On the 3.99 mm journal of a small lead screw, a lock nut clamps a solid stack: bearing inner ring, spacer, second inner ring, spacer, pulley. The part is used in both spacer positions, so 1600 are needed a year.

Between the two outer rings, around the first spacer, lie four disc springs in series, 7.2 mm in the bore. They are 2.0 mm high when free and 1.0 mm when flat, and give the wanted 25 N of preload when squeezed by 0.6 mm in all. Inner and outer rings are equally wide. The inner rings measure 7.8 mm outside. The M4 nut is tightened to 1.2 N m, and nothing may need adjusting afterwards.

The spacer's length is the preload setting. Free height less squeeze is 2.0 - 0.6 = 1.4 mm, and since the rings are equally wide, the springs stand at that same 1.4 mm. An error of 0.15 mm shifts the 25 N by about 5 N, so ordinary turning is close enough, and the springs stay 0.4 mm short of flat.

The outside is 6 mm. That leaves 0.6 mm all round to the springs' bore and keeps the spacer on the inner rings alone. The bore is 4.1 mm, free on the journal.

At 1.2 N m the nut presses with about 1500 N. On the ring's 15 mm² this is 100 MPa, too much for a polymer but comfortable for 303 stainless, which also turns well. The second position only has to keep the pulley off the outer ring, so the same length serves there.

CAD program (CadQuery, mm):

```python
"""Pulley spacer."""

import cadquery as cq

F624 = (4, 13, 5, 15, 1)
SPACER_L = 1.4

SPACER_BORE, SPACER_D = F624[0] + 0.1, 6

spacer = (
    cq.Workplane("XY")
    .circle(SPACER_D / 2)
    .circle(SPACER_BORE / 2)
    .extrude(SPACER_L)
)

result = spacer
```
